We need the dark band across the front of a robot vacuum's bumper. Infrared sensors look out through it, and the buyer shouldn't see them.

Take the bumper's upright cylinder axis as datum, with heights from the floor.

- Recess in the bumper: floor at radius 153.6, from z 46 to 60, ending at flat planes 105 mm to each side of the nose line.
- The window is glued into it. A notch in the recess's lower edge at the nose, 7 mm wide and 0.4 deep, clears the stub of the window's gate.
- The bumper's skin round it leans: radius 154.7 at the recess's lower edge, 154.5 at its upper edge. Nothing may pass radius 155.
- Behind it, at z 53: four sensors, 14 and 37 degrees to each side of the nose, whose hoods reach radius 153.5; and two receivers beside the nose line.

It can hit furniture, with a 2.8 kg robot at up to 0.3 m/s behind it. 100,000 a year.

Infrared has to pass and visible light mustn't, and the piece takes knocks. Moulded polycarbonate with a black dye that passes infrared does all three.

Both faces are cylinders about the bumper's axis, at radii 153.6 and 154.8. The wall is 1.2 mm everywhere, so each sensor looks through nearly parallel faces and its beam isn't bent. The back lies on the recess's floor, 0.1 mm ahead of the sensor hoods, which leaves little room for stray light between emitter and receiver.

A gap of 0.15 mm runs round all four edges. The ends are flat and parallel to the nose line, the way the mould opens, so no slides are needed.

Because the skin leans and the window doesn't, it stands 0.1 mm proud at its lower edge and 0.3 at its upper. That stays inside radius 155, but the window will take the scrapes.

CAD program (CadQuery, mm):

```python
"""Bumper window. The nose points to -y, z is the height from the floor, and the bumper's axis stands at y = -2."""

import cadquery as cq

HEIGHT = 73
BUMPER_AT = (0, -2)
BUMPER_R = 155
WINDOW_HALF, WINDOW_Z = 105, (46, 60)


def window_band(r0, r1, by=0):
    z0, z1 = WINDOW_Z
    limit = cq.Workplane("XY", origin=(0, -200, 0)).box(
        2 * (WINDOW_HALF - by), 200, HEIGHT, centered=(True, False, False)
    )
    return (
        cq.Workplane("XY", origin=(*BUMPER_AT, z0 + by))
        .circle(r1)
        .circle(r0)
        .extrude(z1 - z0 - 2 * by)
        .intersect(limit)
    )


result = window_band(BUMPER_R - 1.4, BUMPER_R - 0.2, 0.15)
```
